Needed: a terminal that joins one wire of a data cable to a circuit board without stripping or solder. Datum: the board's rear face; mm.

- Board: 1.6 thick, plated hole 1.0, no heat allowed.
- Support plate: 4.6 to 6.0 behind the board, with a slot of 2.0 x 0.6 for the terminal; it can hold the terminal down when the wire is pulled off.
- Wire: solid copper, 0.40 to 0.64, insulation 0.8 to 1.35, lying across the terminal about 8.4 behind the board.
- The wire carrier's pocket is 0.6 thick and ends 10.8 behind the board.
- Neighbour at 2.7 pitch.
- Pressing the wire home: up to 40 N on each terminal.
- 0.48 A, -10 to 60 °C; wires may be renewed.
- Eight in each jack: 4,000,000 a year.

A flat fork does the whole job, so it is blanked from 0.4 phosphor bronze in a progressive die and tinned.

The slot is 0.32 wide, 20% less than the thinnest wire, and 0.8 of the strip's thickness, which a punch can still cut. It is 4 long. Short tines are stiff enough to cut the insulation, with an estimated 10 N on the thinnest wire. The thickest wire spreads them by 0.32. They yield at about 14 N and spring back only some 0.1, so the slot stays about 0.5 wide, and a renewed wire must not be thinner. The mouth opens to 1.05 to guide the wire, and the tip narrows from 1.9 to 1.7.

The tail is a needle eye, 1.2 wide for the 1.0 hole, with a slot of 0.5 x 1.25 that lets it close as it is pressed in.

Shoulders 2.3 wide bear on the board when the wire is pressed home. They rise to 4.57, just under the support plate, which holds them when the wire is pulled off.

CAD program (CadQuery, mm):

```python
"""IDC."""

import cadquery as cq

BODY_L = 13
BOARD_T = 1.6
BOARD_BACK = BODY_L + BOARD_T
IDC_HOLE = 1
IDC_T, IDC_W, IDC_L, IDC_SHOULDER = 0.4, 1.9, 10.3, 2.3
IDC_SLOT, IDC_SLOT_L, IDC_TIP_W = 0.32, 4, 1.7  # for 22 to 26 AWG; the tines are short, so that they cut through the insulation
IDC_MOUTH, IDC_TAIL, IDC_EYE = (1.05, 0.7), (1.2, 1.9), (0.5, 1.25)  # width and length of each
PLATE_Y = (19.2, 20.6)


def mirrored(side):
    """A whole outline from the points of its right side."""
    return side + [(-x, y) for x, y in reversed(side)]


def idc_outline():
    """Needle-eye tail, shoulders that the support plate holds down, and fork; y = 0 on the back of the board."""
    bulge, shoulder = IDC_TAIL[0] / 2, PLATE_Y[0] - BOARD_BACK - 0.03
    tail = [(0.3, -IDC_TAIL[1]), (bulge, -BOARD_T / 2 - 0.35), (bulge, -BOARD_T / 2 + 0.35), (IDC_HOLE / 2 - 0.05, 0)]
    flank = [(IDC_SHOULDER / 2, 0), (IDC_SHOULDER / 2, shoulder), (IDC_W / 2, shoulder), (IDC_W / 2, IDC_L - 2), (IDC_TIP_W / 2, IDC_L)]
    fork = [(IDC_MOUTH[0] / 2, IDC_L), (IDC_SLOT / 2, IDC_L - IDC_MOUTH[1]), (IDC_SLOT / 2, IDC_L - IDC_SLOT_L)]
    return mirrored(tail + flank + fork)


slot_bottom = cq.selectors.BoxSelector(
    (-IDC_SLOT, IDC_L - IDC_SLOT_L - 0.1, -IDC_T),
    (IDC_SLOT, IDC_L - IDC_SLOT_L + 0.1, IDC_T),
)
eye = (
    cq.Workplane("XY")
    .center(0, -BOARD_T / 2)
    .slot2D(IDC_EYE[1], IDC_EYE[0], 90)
    .extrude(IDC_T, both=True)
)
idc = (
    cq.Workplane("XY")
    .polyline(idc_outline())
    .close()
    .extrude(IDC_T / 2, both=True)
    .edges("|Z")
    .edges(slot_bottom)
    .fillet(0.15)
    .cut(eye)
)

result = idc
```
